Design the outer casing for the top and both sides of a benchtop steam autoclave. We build 400 machines a year. In mm, x runs from the casing's left side, y back from the front plate's face, z up from the bench.

- It is lowered over a finished frame 717 wide, whose top is at z 540 and rear face at y 669. The base's underside is at z 40.
- M4 threads wait in both sides of the frame at y 35, z 116, 292 and 468, and at z 70, y 125, 360 and 595. At the rear they are at z 526, x 90, 360 and 630.
- A filler collar drops into the top at x 605, y 437. Its spigot is 86 across, its flange 106.
- The control board stands inside the right wall, at y 70 to 265, z 285 to 385, and needs air. A rear fan draws on 24 cm² of slots.
- Water may be spilled on top.
- An M4 earth stud goes in the left wall at y 630, z 400.
- People grip the lower edges to lift the machine.

One sheet can make the top, both sides and a rear lip with three bends, and it then has no seam on top where spilled water could enter. I use 1 mm DC01 steel, because the frame inside carries the load. The turret punch makes the holes, notches and louvres, the brake folds the sheet, and powder coat covers it.

The sides are 501 mm high, so they end level with the base's underside. The rear lip is 25 mm deep and takes the three rear screws.

Air passes through 28 louvres in the right wall, beside the control board. Each is 80 mm long and stands out 5 mm. They open downward, so water running down the wall passes over them. Together they open about 83 cm² (28 × 74 × 4 mm), over three times the fan's slots, so they do not throttle it.

The filler hole is 86.5 mm, 0.25 mm clear round the spigot. The rim is brushed to a 0.25 mm break for the hands that lift there.

The model, in CadQuery:

```python
"""Cabinet."""

import cadquery as cq

WIDTH, DEPTH, TOP, UNDER = 719, 670, 541, 40
SKIN = 1
FLANGE = 25
FRONT_SIDE_SCREWS = [(35, z) for z in (116, 292, 468)]
BASE_SIDE_SCREWS = [(y, 70) for y in (125, 360, 595)]
REAR_TOP_SCREWS = [(x, TOP - 15) for x in (90, 360, 630)]
EDGE_BREAK = 0.25  # brushed onto the cut edges of the outer panels, which are gripped to lift the unit
LOUVRE_L, LOUVRE_W, LOUVRE_H = 80, 10, 5
LOUVRES = [(y, 480 - 16 * row) for y in (135, 265) for row in (*range(5), *range(7, 16))]
FILLER = (605, 437)
FILLER_D = 86
CABINET_EARTH = (630, 400)


def pan(length, width, t, right=0, back=0, left=0, front=0):
    """Sheet on z = 0 with walls of these heights folded up, inside radius t."""
    x0, x1, y0, y1 = 2 * t * bool(left), length - 2 * t * bool(right), 2 * t * bool(front), width - 2 * t * bool(back)
    corners = [cq.Vector(x1, y0), cq.Vector(x1, y1), cq.Vector(x0, y1), cq.Vector(x0, y0)]
    sheet = cq.Workplane("XY").box(x1 - x0, y1 - y0, t, centered=False).translate((x0, y0, 0))
    for high, a, b in zip((right, back, left, front), corners, corners[1:] + corners[:1]):
        if high:
            wall = (
                cq.Workplane(cq.Plane(a, (b - a).cross(cq.Vector(0, 0, 1)), a - b))
                .moveTo(-t, 0)
                .lineTo(0, 0)
                .tangentArcPoint((2 * t, 2 * t))
                .lineTo(2 * t, high)
                .lineTo(t, high)
                .lineTo(t, 2 * t)
                .tangentArcPoint((-t, -t))
                .lineTo(-t, t)
                .close()
                .extrude(-(b - a).Length)
            )
            sheet = sheet.union(wall)
    return sheet


def deburred(sheet, t, edge):
    """Sheet of the thickness t with its cut edges broken on both sides, but for holes and the short ends of flanges."""
    return (
        sheet.faces("%PLANE")
        .filter(lambda f: f.Area() / t < f.outerWire().Length() / 2 and (f.Area() / t > 50 or len(f.Edges()) == 4))
        .edges()
        .filter(lambda e: abs(e.Length() - t) > 0.01)
        .chamfer(edge)
    )


panel = pan(WIDTH, DEPTH - 2, SKIN, right=TOP - UNDER, left=TOP - UNDER, front=FLANGE)
panel = panel.rotate((0, 0, 0), (1, 0, 0), 180).translate((0, DEPTH, TOP))

rear_screws = cq.Workplane("XZ").pushPoints(REAR_TOP_SCREWS).circle(4.5 / 2).extrude(-DEPTH)
earth = cq.Workplane("YZ").pushPoints([CABINET_EARTH]).circle(4 / 2).extrude(SKIN)
side_screws = cq.Workplane("YZ").pushPoints(FRONT_SIDE_SCREWS + BASE_SIDE_SCREWS).circle(4.5 / 2).extrude(WIDTH)
filler = (
    cq.Workplane("XY", origin=(0, 0, TOP))
    .pushPoints([FILLER])
    .circle((FILLER_D + 0.5) / 2)
    .extrude(2 * SKIN, both=True)
)
panel = panel.cut(rear_screws).cut(earth).cut(side_screws).cut(filler)

body = deburred(panel, SKIN, EDGE_BREAK)

hood = cq.Solid.makeWedge(LOUVRE_L, LOUVRE_H, LOUVRE_W, LOUVRE_H, 0, LOUVRE_L - LOUVRE_H, 0).moved(
    cq.Location(cq.Plane((WIDTH, LOUVRE_L / 2, -LOUVRE_W / 2), (0, -1, 0), (0, 0, 1)))
)
hoods = cq.Workplane(obj=cq.Compound.makeCompound([hood.moved(cq.Location((0, y, z))) for y, z in LOUVRES]))

result = body.union(hoods).cut(hoods.translate((-SKIN, 0, 0)))
```
